At the top of a camera gimbal, one housing covers the pan motor's electronics, holds the sockets and carries all that hangs below, about 45 N in a hard landing. Its underside on the pan axis is the datum. The motor plate below is 55 mm across, with a centring rim 50.94 mm in diameter and 1 high, and four M2.5 threads on a 43 mm circle at 45°. On it lies a retaining disc 34.8 mm across and 2.5 thick, and on that a 49 mm circuit board, notched 4.4 mm round those threads; its screws reach 7.1 mm up. A coupling 41 mm across seats 19 mm up, with three M3 screws on a 33 mm circle, one of them due left as one looks forward, that reach 4.5 mm into the housing. A slip ring of 12.5 mm passes up the axis. Two sockets, 17.8 x 6.8 and 7.8 x 4.8 mm and 5 deep, face forward 12 mm up, with a status lamp 2.4 mm across and 7 long between them. It works outdoors. One per aircraft makes 40 a year.

Everything hangs from the roof, so it is 4.5 mm thick: that takes the three M3 screws with one and a half diameters of thread, and gives the slip ring a 12.6 mm seat to be bonded in.

The block is milled from 6061-T6, from three sides. Below, it begins as a 55 mm disc that matches the motor, then widens to 59.5 x 56 mm. The front stands furthest out, 31.5 mm from the axis, because the room inside has a radius of 25.5, the socket pockets are 5 deep, and 1 mm of wall remains between them.

The room is 14.5 mm deep. Four ears of 3.8 mm radius reach into it for the M2.5 screws and pass the board's notches with 0.6 mm to spare, and the retaining disc with only 0.3. The screw heads sink 7 mm, clear of the coupling. Small holes lead the wires in from the front and up through the roof; the one between the sockets holds the lamp.

The model, in FreeCAD:

```python
"""Connector block. Its underside lies at z = 5, and its front faces -x."""

import math
import FreeCAD as App
import Part
from FreeCAD import Vector

X = Vector(1, 0, 0)
Z = Vector(0, 0, 1)
CLEAR = {2: 2.4, 2.5: 2.9, 3: 3.4, 4: 4.5, 5: 5.5}
HEAD_SEAT = {2.5: 5, 3: 6, 4: 8}
GLUE = 0.1  # bond line


def circle_of(radius, count, start=0):
    return [(radius * math.cos(a), radius * math.sin(a)) for k in range(count) for a in [math.radians(start + 360 * k / count)]]


PLUG_Z = 264
PLUG_SCREWS = circle_of(16.5, 3, 30)
DRIVE_D = 55
CASE_Z = 5
CASE_ROOF = 19.5
PILOT_D = 51
PLATE_TOP = 6
CASE_SCREWS = circle_of(21.5, 4, 45)
CASE_SCREW_Z = 17
EAR_R = 3.8
EAR_FILLET = 2.6
HEAD_FRONT, HEAD_HALF, HEAD_STEP = -31.5, 28, 8
PORTS = [(-7.5, 18, 7), (15.5, 8, 5)]  # across, width, height
PORT_WAYS, STATUS_LAMP_Y, LEAD_HOLE = (-7.5, 13), 6.5, 2.5
PORT_Z = 17
PORT_DEPTH = 5
SLIP_RING_D = 12.5
BYPASS = (-8.7, 0)
BYPASS_D = 2.8
PAN_Z = 240


def at_z(points, z):
    return [(x, y, z) for x, y in points]


def drill(points, way, d, depth):
    return [Part.makeCylinder(d / 2, depth, Vector(*p), way) for p in points]


def counterbore(points, way, d, through, sunk):
    return drill(points, way, CLEAR[d], through) + drill(points, way, HEAD_SEAT[d], sunk)


def rounded_box(size, corner, radius, way):
    """A box whose edges along way are rounded."""
    box = Part.makeBox(*size, corner)
    edges = [e for e in box.Edges if abs(e.tangentAt(e.FirstParameter).dot(way)) > 0.99]
    return box.makeFillet(radius, edges)


def ear(at, z, height):
    """An ear around a case screw, which runs out into the pilot's wall."""
    reach = math.hypot(*at)
    pilot_r = PILOT_D / 2
    side = EAR_R + EAR_FILLET
    turn = math.asin(side / (pilot_r - EAR_FILLET))
    along = (pilot_r - EAR_FILLET) * math.cos(turn)
    middle = (turn - math.pi / 2) / 2

    tip = (pilot_r * math.cos(turn), pilot_r * math.sin(turn))
    bend = (along + EAR_FILLET * math.cos(middle), side + EAR_FILLET * math.sin(middle))
    foot = (along, EAR_R)
    shoulder = (reach, EAR_R)
    left = [Vector(x, y, z) for x, y in (tip, bend, foot, shoulder)]
    right = [Vector(x, -y, z) for x, y in (tip, bend, foot, shoulder)]

    edges = [
        Part.Arc(left[0], left[1], left[2]).toShape(),
        Part.LineSegment(left[2], left[3]).toShape(),
        Part.Arc(left[3], Vector(reach - EAR_R, 0, z), right[3]).toShape(),
        Part.LineSegment(right[3], right[2]).toShape(),
        Part.Arc(right[2], right[1], right[0]).toShape(),
        Part.Arc(right[0], Vector(pilot_r, 0, z), left[0]).toShape(),
    ]
    solid = Part.Face(Part.Wire(edges)).extrude(Z * height)
    return solid.rotated(Vector(0, 0, 0), Z, math.degrees(math.atan2(at[1], at[0])))


def hollow_case(end):
    """The pilot, the board's room between four ears, and the screw holes of a drive's case."""
    room = Part.makeCylinder(PILOT_D / 2, CASE_ROOF - CASE_Z, Vector(0, 0, CASE_Z))
    ear_z = PLATE_TOP + 0.1
    for at in CASE_SCREWS:
        room = room.cut(ear(at, ear_z, CASE_ROOF - ear_z))
    return [room] + counterbore(at_z(CASE_SCREWS, end), -Z, 2.5, end - CASE_Z, end - CASE_SCREW_Z)


end = PLUG_Z - PAN_Z
head = Part.makeCylinder(DRIVE_D / 2, HEAD_STEP - CASE_Z, Vector(0, 0, CASE_Z))
head = head.fuse(rounded_box((HEAD_HALF - HEAD_FRONT, 2 * HEAD_HALF, end - HEAD_STEP),
                             Vector(HEAD_FRONT, -HEAD_HALF, HEAD_STEP), 8, Z))

cuts = hollow_case(end)
cuts += drill([(0, 0, end)], -Z, SLIP_RING_D + GLUE, end - CASE_ROOF)
cuts += drill(at_z(PLUG_SCREWS, end), -Z, 3, end - CASE_ROOF)
cuts += drill([(*BYPASS, end)], -Z, BYPASS_D, end - CASE_ROOF)
for y, width, height in PORTS:
    cuts.append(rounded_box((PORT_DEPTH, width, height),
                            Vector(HEAD_FRONT, y - width / 2, PORT_Z - height / 2), 1.6, X))
cuts += drill([(HEAD_FRONT, y, PORT_Z) for y in (*PORT_WAYS, STATUS_LAMP_Y)], X, LEAD_HOLE, 11.5)

for tool in cuts:
    head = head.cut(tool)

result = head
Part.show(result)
```
